Background: the top half of a toy robot's head closes over the visor and microphone and gives the robot its character, that of a racing helmet. Origin on the centre plane where the ear axis meets the seam; x rearward, z up, mm.

Requirements:
- 60,000 a year; handled daily by children.
- Lower shell: four 3 mm pegs at x −10.3 and 9.7, y ±25, rising from z 8.8 to 13.9. Its half pipes, 14 wide, lie at y ±24.2 and end at x 34.9. Its rim is 66.4 wide and runs from x −22.3 at the sides of the face, −25.3 in its middle, back to 33.2.
- Ear rings start at y ±33.8: bore 21.15, flats ±8.7, seat 3.7 thick. They clamp both shells.
- Visor: 57.6 wide, 1.6 thick, top edge at z 14, front bowed from x −23 in the middle to −20.6 at the side edges. Hold its edge and leave its middle clear.
- Microphone in the lower shell: 6 across, centre (3.2, −9), top at z −12.7; it must not rise.
- A headband, 13 wide, crosses the top from x −5.8 to 7.2.

I mould the dome in ABS, 1.8 mm thick and parted at the seam, and put the character into shapes that the same mould gives: side plates that run out into fins at the back, a rear hood, and the upper halves of the two pipes.

On a full dome wall the side plates would make the sides 3.4 mm thick, nearly twice the rest: they would show sinks and take about 3.5 times as long to cool. So the inside is cored 1.6 mm deeper behind each plate, from the seam to 2 mm below the plate's top edge, which leaves 1.8 mm. That edge falls from z 15 near the front to 11.4 at the back, and coring past it would leave the dome almost no wall. The ribs behind the visor reach out to the cored wall. It stands 2.6 mm from the visor's side edges, more than the face opening overlaps them, so a step on each rib stops the visor after about 0.6 mm. With the step, each rib is about 2 mm thick where it meets the 1.8 mm side, and a sink line could show there. Before the mould is made, the rib's last millimetre must be thinned from behind to 1.1 mm.

No screw is needed. Each side carries half of an ear boss, hollow with a 1.5 mm wall, or 1.2 mm where its end face is set back above the seam. Its flats have 0.45 mm barbs, which catch behind the ring's seat, so the ring hoops both shells together. Sockets for the four pegs only line the shells up.

The face opening overlaps the visor by 2 mm, and ribs behind trap its edge. A 2.6 mm post hangs from the dome to 0.15 mm above the microphone, over its rim rather than its centre, and keeps it in its pocket.

Where the headband crosses, the dome stays smooth.

The part in CadQuery (millimetres):

```python
"""Upper head. The brief's origin lies at x 4.3, z 134 here."""

import math
import cadquery as cq

FAIR = "fair"
WALL = 1.8
THIN_WALL = 1.5
RIB = 1.1
DRAFT = 1.0
RIB_DRAFT = 0.6
PRESS = 0.08
PLAY = 0.15
SEAM_Z, HEAD_Y, FACE_X, FACE_BULGE = 134, 33.2, -18, 3
DOME = [(-23, 153.6, 151.4), (-11, 154.5, 151.4), (0, 154.5, 151.1), (12, 153.8, 150.6), (23, 152.8, 149.6), (35, 151, 148)]  # x, crown, edge
NAPE = [(21.8, 162), (22, 150.7), (32.4, 149.3, 6), (33.2, 130), (45, 130), (45, 162)]
SIDE_PLATE = [(-17.6, SEAM_Z), (39.4, SEAM_Z), (44, 138, 8), (48.2, 153), (47, 154.6, 0.8), (34.8, 145.4, 3), (29, 145.6), (14, 148.2), (-15.4, 149), (-17.3, 150.2, 0.6), (-21.6, 148, 1.5), (-19.3, 136)]
FIN_PANEL, FIN_PANEL_DEPTH = [(36.3, 134.8), (38.2, 134.8), (42.2, 138.6, 6), (47, 156), (27.4, 156)], 0.4
SIDE_BEAD = (21.6, 22.6, 146.6)  # from, to, top
HOOD = [(-18, SEAM_Z), (18, SEAM_Z), (14.4, 145, 3), (-14.4, 145, 3)]
HOOD_BACK, HOOD_LIP = 37.5, ((39.4, SEAM_Z), (41.8, 144.5))
HOOD_PAD = [(28, -10.5), (35, -10.5, 2), (35, 10.5, 2), (28, 10.5)]
EXHAUST_Y, EXHAUST_W, EXHAUST_H, EXHAUST_END = 24.2, 14, 4.6, 39.2
EAR_X, EAR_BOSS_D, EAR_FLAT, EAR_Y = 4.3, 21, 8.6, 39
EAR_D = 35
EAR_FOOT = 33.8
EAR_SEAT = 3.7
EAR_BAND, EAR_STEP = 4.4, 0.3  # the face of the boss stands highest beside the seam
EAR_BARB, EAR_BARB_W = 0.45, 2.6  # on the flats of the boss
VISOR_Y = 28.8
VISOR_Z = (126, 148)
VISOR_T = 1.6
VISOR_LAP = 2
MIC_AT, MIC_D, MIC_H, MIC_POST_D = (7.5, -9, 118.6), 6, 2.7, 2.6
HEAD_PEGS, HEAD_PEG_D = [(-6, 25), (-6, -25), (14, 25), (14, -25)], 3


def slope(degrees):
    return math.tan(math.radians(degrees))


def spot(axis, w, u, v):
    """The point (u, v) of a section that lies across an axis at w."""
    return cq.Vector(*{"x": (w, u, v), "y": (u, w, v), "z": (u, v, w)}[axis])


def box(u0, u1, v0, v1, *radius):
    return [(u0, v0, *radius), (u1, v0, *radius), (u1, v1, *radius), (u0, v1, *radius)]


def grown(points, by):
    """An outline moved outward, or inward if by is negative."""
    flat = [cq.Vector(*p[:2]) for p in points]
    way = math.copysign(1, sum(a.cross(b).z for a, b in zip(flat, flat[1:] + flat[:1])))
    out = []
    for i, p in enumerate(points):
        come, go = (flat[i] - flat[i - 1]).normalized(), (flat[(i + 1) % len(flat)] - flat[i]).normalized()
        normal = cq.Vector(come.y + go.y, -come.x - go.x) * way
        moved = flat[i] + (normal.normalized() if FAIR in p else normal * (1 / (1 + come.dot(go)))) * by
        rest = p[2:] if FAIR in p or len(p) == 2 else (max(p[2] + by * math.copysign(1, come.cross(go).z * way), 0.3),)
        out.append((moved.x, moved.y, *rest))
    return out


def outline(axis, w, points):
    """The closed wire of an outline, across an axis at w."""
    at = [spot(axis, w, *p[:2]) for p in points]
    corners, count = {}, len(points)
    for i, p in enumerate(points):
        if len(p) == 2:
            corners[i] = [at[i]]
        elif FAIR not in p:
            back, on = at[i - 1] - at[i], at[(i + 1) % count] - at[i]
            half = back.getAngle(on) / 2
            cut = min(p[2] / math.tan(half), 0.47 * back.Length, 0.47 * on.Length)
            back, on = back.normalized(), on.normalized()
            middle = (back + on).normalized() * (cut * (1 - math.sin(half)) / math.cos(half))
            corners[i] = [at[i] + back * cut, at[i] + middle, at[i] + on * cut]
    edges, marks = [], list(corners)
    for i, j in zip(marks, marks[1:] + [marks[0] + count]):
        if len(corners[i]) == 3:
            edges.append(cq.Edge.makeThreePointArc(*corners[i]))
        run = [corners[i][-1], *(at[k % count] for k in range(i + 1, j)), corners[j % count][0]]
        if len(run) == 2:
            edges.append(cq.Edge.makeLine(*run))
        elif len(run) == 3:
            edges.append(cq.Edge.makeThreePointArc(*run))
        else:
            edges.append(cq.Edge.makeSpline(run))
    return cq.Wire.assembleEdges(edges)


def lofted(axis, sections, ruled=True):
    """A solid through outlines, each given as (w, points)."""
    return cq.Workplane(obj=cq.Solid.makeLoft([outline(axis, w, points) for w, points in sections], ruled))


def drafted(axis, points, root, tip, draft=DRAFT, true_at=None):
    """A prism that narrows from its root to its tip; the outline holds at the tip, or at true_at."""
    lean = slope(draft) * math.copysign(1, tip - root)
    return lofted(axis, [(w, grown(points, ((tip if true_at is None else true_at) - w) * lean)) for w in (root, tip)])


def post(x, y, d, root, tip, draft=RIB_DRAFT):
    """A round upright post or core pin, d across at its tip."""
    high = abs(tip - root)
    way = cq.Vector(0, 0, math.copysign(1, tip - root))
    return cq.Workplane(obj=cq.Solid.makeCone(d / 2 + high * slope(draft), d / 2, high, cq.Vector(x, y, root), way))


def pair(shape):
    return shape.mirror("XZ", union=True)


def head_plan(front, back, half, corner=1.5):
    return [(front, -half), (back, -half, corner), (back, half, corner), (front, half), (front - FACE_BULGE * half / HEAD_Y, 0, FAIR)]


def dome_section(crown, edge, wall=0.0):
    y = HEAD_Y - 1.5
    return grown([(-y, SEAM_Z - 4), (y, SEAM_Z - 4), (y - 0.4, edge - 0.6, 2.5), (0, crown, FAIR), (0.4 - y, edge - 0.6, 2.5)], -wall)


def arch(half, high):
    return [(-half, SEAM_Z - 3), (half, SEAM_Z - 3), (half - 0.1, SEAM_Z), (half * 0.74, SEAM_Z + high * 0.68, FAIR), (0, SEAM_Z + high, FAIR), (-half * 0.74, SEAM_Z + high * 0.68, FAIR), (0.1 - half, SEAM_Z)]


def above(z):
    return cq.Workplane("XY", origin=(0, 0, z)).box(200, 200, 60, centered=(True, True, False))


def ear_boss(wall=0.0):
    """The upper half of the right boss that the earpiece snaps over."""
    r, end = EAR_BOSS_D / 2 - wall, EAR_Y - 0.05
    side = [(r, HEAD_Y - 5), (r, EAR_Y + 1)] if wall else [(r + 1.3, HEAD_Y - 5), (r + 1.3, EAR_FOOT - 0.05), (r, EAR_FOOT - 0.05), (r, EAR_Y - 0.6), (r - 0.4, EAR_Y)]
    barrel = (
        cq.Workplane("XY", origin=(EAR_X, 0, SEAM_Z))
        .polyline([(0, HEAD_Y - 5), *side, (0, side[-1][1])])
        .close()
        .revolve(360, (0, 0, 0), (0, 1, 0))
    )
    boss = barrel.intersect(drafted("z", box(EAR_X - EAR_FLAT + wall, EAR_X + EAR_FLAT - wall, 0, end - wall), SEAM_Z - bool(wall), SEAM_Z + 12, DRAFT, SEAM_Z))
    if wall:
        return boss
    boss = boss.cut(drafted("z", box(EAR_X - EAR_D, EAR_X + EAR_D, end - EAR_STEP - 0.1, end + 2), SEAM_Z + 12, SEAM_Z + EAR_BAND))
    catch = EAR_FOOT + EAR_SEAT + 0.1
    barb = [(EAR_FLAT - 1, catch), (EAR_FLAT + EAR_BARB, catch), (EAR_FLAT - 0.1, end - 0.1), (EAR_FLAT - 1, end - 0.1)]
    for way in (1, -1):
        boss = boss.union(drafted("z", [(EAR_X + way * x, y) for x, y in barb], SEAM_Z, SEAM_Z + EAR_BARB_W / 2, 0))
    return boss


def exhaust(wall=0.0):
    """The upper half of the right pipe."""
    pipe = drafted("x", arch(EXHAUST_W / 2 - wall, EXHAUST_H - wall), 28, EXHAUST_END + 2 * wall, 0).translate((0, EXHAUST_Y, 0))
    return pipe.intersect(above(SEAM_Z - 1) if wall else drafted("z", box(20, EXHAUST_END, 0, 40), SEAM_Z, SEAM_Z + 8, 3, SEAM_Z))


def exhaust_mouth():
    return exhaust(1.2).intersect(drafted("z", box(HOOD_BACK - 0.4, 50, 0, 40), SEAM_Z - 2, SEAM_Z + 8, 2, SEAM_Z))


def exhaust_room():
    return exhaust(1.2).intersect(drafted("z", box(20, HOOD_BACK - WALL, 0, 40), SEAM_Z - 2, SEAM_Z + 8, 2, SEAM_Z))


def hood_mouth():
    mouth = drafted("x", grown([(-18, SEAM_Z - 3), (18, SEAM_Z - 3), (18, SEAM_Z), *HOOD[2:], (-18, SEAM_Z)], -1.6), 30, 50, 0)
    return mouth.intersect(drafted("z", box(HOOD_BACK, 55, -30, 30), SEAM_Z - 2, 150, 2, SEAM_Z))


def side_core(wall):
    """The room behind the right side plate; it ends below the plate's upper edge, where the dome's own wall takes over."""
    edge = [(x, z - wall - 0.2) for x, z, *_ in SIDE_PLATE[5:9]]
    behind = drafted("y", [(FACE_X, SEAM_Z - 2), (edge[0][0], SEAM_Z - 2), *edge, (FACE_X, edge[-1][1])], 20, HEAD_Y, 0)
    return behind.intersect(drafted("z", box(FACE_X + wall, 31.8 - wall, 26, HEAD_Y - wall), SEAM_Z - 1, 156, DRAFT, SEAM_Z))


def crown_form(wall=0.0):
    """The upper shell's outer form, or with a wall the room inside it."""
    seam = SEAM_Z - bool(wall)
    dome = (
        lofted("x", [(x, dome_section(crown, edge, wall)) for x, crown, edge in DOME], ruled=False)
        .intersect(drafted("z", grown(head_plan(FACE_X, 50, HEAD_Y), -wall), seam, 160, DRAFT, SEAM_Z))
        .cut(lofted("y", [(y, grown(NAPE, wall + (3.5 if wall else 0.9) * (y / 34) ** 2)) for y in (-34, 0, 34)], ruled=False))
    )
    (foot_x, foot_z), (lip_x, lip_z) = HOOD_LIP
    if wall:
        side = [(26, seam), (HOOD_BACK - wall + 0.1, seam), (HOOD_BACK - wall - 0.3, 147), (26, 147)]
    else:
        side = [(26, seam), (foot_x, foot_z), (lip_x, lip_z - 1.9), (lip_x, lip_z, 0.5), (30, 146), (26, 146)]
    hood = drafted("y", side, -20, 20, 0).intersect(drafted("x", grown([(-19, SEAM_Z - 3), (19, SEAM_Z - 3), *HOOD[2:]], -wall), 24, 45, 0))
    form = dome.union(hood)
    return form.union(pair(side_core(wall))) if wall else form


def visor_window():
    return drafted("x", box(VISOR_LAP - VISOR_Y, VISOR_Y - VISOR_LAP, VISOR_Z[0] + VISOR_LAP, VISOR_Z[1] - VISOR_LAP, 6), -26, -14, 0)


def visor_ribs(root):
    """Behind the visor's edges, each with a step that stops it sideways."""
    back, inner, stop, outer = FACE_X + WALL + VISOR_T + 0.05, VISOR_Y - 2.5, VISOR_Y + 0.5, HEAD_Y - WALL / 2
    rib = [(back, inner), (back + RIB + 0.3, inner), (back + RIB + 0.3, outer), (back - 0.8, outer), (back - 0.8, stop), (back, stop)]
    return pair(drafted("z", rib, root, SEAM_Z, RIB_DRAFT, root))


def visor_seats(root, edge):
    return pair(drafted("z", box(FACE_X - 3, FACE_X + 4, 20, 20 + RIB), root, edge, RIB_DRAFT))


# Side plates that run out into the cheeks and fins
panel = drafted("y", FIN_PANEL, HEAD_Y - 2, HEAD_Y + 1, 0).intersect(
    drafted("z", box(20, 60, HEAD_Y - FIN_PANEL_DEPTH, HEAD_Y + 2), 157, SEAM_Z)
)
plate = (
    drafted("y", SIDE_PLATE, HEAD_Y - 4, HEAD_Y + 1, 0)
    .intersect(drafted("z", box(-30, 60, HEAD_Y - 2.2, HEAD_Y), SEAM_Z, 156, DRAFT, SEAM_Z))
    .cut(panel)
    .union(drafted("z", box(*SIDE_BEAD[:2], HEAD_Y - 1.5, HEAD_Y + 0.3), SEAM_Z, SIDE_BEAD[2], DRAFT, SEAM_Z))
)

shell = (
    crown_form()
    .union(drafted("z", HOOD_PAD, 143.8, 146.2, 8))
    .union(pair(plate))
    .union(pair(exhaust()))
    .union(pair(ear_boss()))
    .cut(crown_form(WALL))
    .cut(pair(ear_boss(THIN_WALL)))
    .cut(hood_mouth())
    .cut(pair(exhaust_mouth()))
    .cut(pair(exhaust_room()))
)

# Face opening, visor ribs, the post that keeps the microphone in its pocket, and peg sockets
x, y, z = MIC_AT
ribs = visor_ribs(152).union(visor_seats(155, VISOR_Z[1] + 0.3))
shell = (
    shell.cut(visor_window())
    .union(post(x, y - MIC_D / 2, MIC_POST_D, 153, z + MIC_H + PLAY))
    .union(ribs.intersect(crown_form(WALL / 3)))
)
peg_room = crown_form(WALL / 2)
for x, y in HEAD_PEGS:
    shell = (
        shell.union(post(x, y, HEAD_PEG_D + 2.2, 156, 143).intersect(peg_room))
        .cut(post(x, y, HEAD_PEG_D - PRESS - 0.11, 142, 148.4))
        .cut(post(x, y, HEAD_PEG_D - 0.2, 142.9, 143.5, 40))
    )

result = shell
```
